Two parallel beams run down the middle of a moving deck that carries a training cabin. Please design the short cross-piece that ties them together, so that a load on one beam is shared by the other. The beams' facing sides are flat, upright and 110 mm apart, and their top and bottom edges are rounded to a radius of 5 mm. Both beams are 40 mm high, and the cross-piece must not stand above or below them.

When a leg is stopped hard, one cross-piece may have to pass 4 kN, up or down, from beam to beam. Smaller loads come to and fro all day, so the joints at its ends matter more than its middle. It is used indoors. Each deck takes three, which makes 180 a year.

The piece is a short link, built in at both ends and loaded in shear. The bending moment is greatest at the ends: 4,000 × 55 = 220 N m.

I use square S235 tube, 40 × 40 × 4 mm. It fills the beams' height, so it can be welded all round with its faces level with theirs. Its section modulus is about 5,950 mm³, which gives 37 MPa at the ends in the hard stop. The daily loads are smaller, and the low stress is there for the welds, which tire long before the tube yields. The 4 mm wall also gives room for a bevelled weld through the full thickness. Along the top and bottom walls the beams' rounded edges leave a gap, which opens from 0.1 mm at the inside of the wall to 5 mm at its outer face. Halfway through the wall it is only 1 mm, too tight to be sure of the root, so the sawn end is bevelled there too before welding. These two walls carry most of the bending, so the weld must reach the root there and fill the groove level with the faces.

The ends are sawn square, 110 mm apart. There are no holes.

CAD program (CadQuery, mm):

```python
"""Top middle rung."""

import cadquery as cq

TUBE_DEPTH, TUBE_R = 40, 5
HEAVY_WALL = 4  # this piece has the heavier
RAIL = 80
RUNG = 40
BEAM_X = 95

length = 2 * (BEAM_X - RAIL / 2)

bore = (
    cq.Workplane("XY")
    .box(length, RUNG - 2 * HEAVY_WALL, TUBE_DEPTH - 2 * HEAVY_WALL)
    .edges("|X")
    .fillet(TUBE_R - HEAVY_WALL)
)

result = (
    cq.Workplane("XY")
    .box(length, RUNG, TUBE_DEPTH)
    .edges("|X")
    .fillet(TUBE_R)
    .cut(bore)
)
```
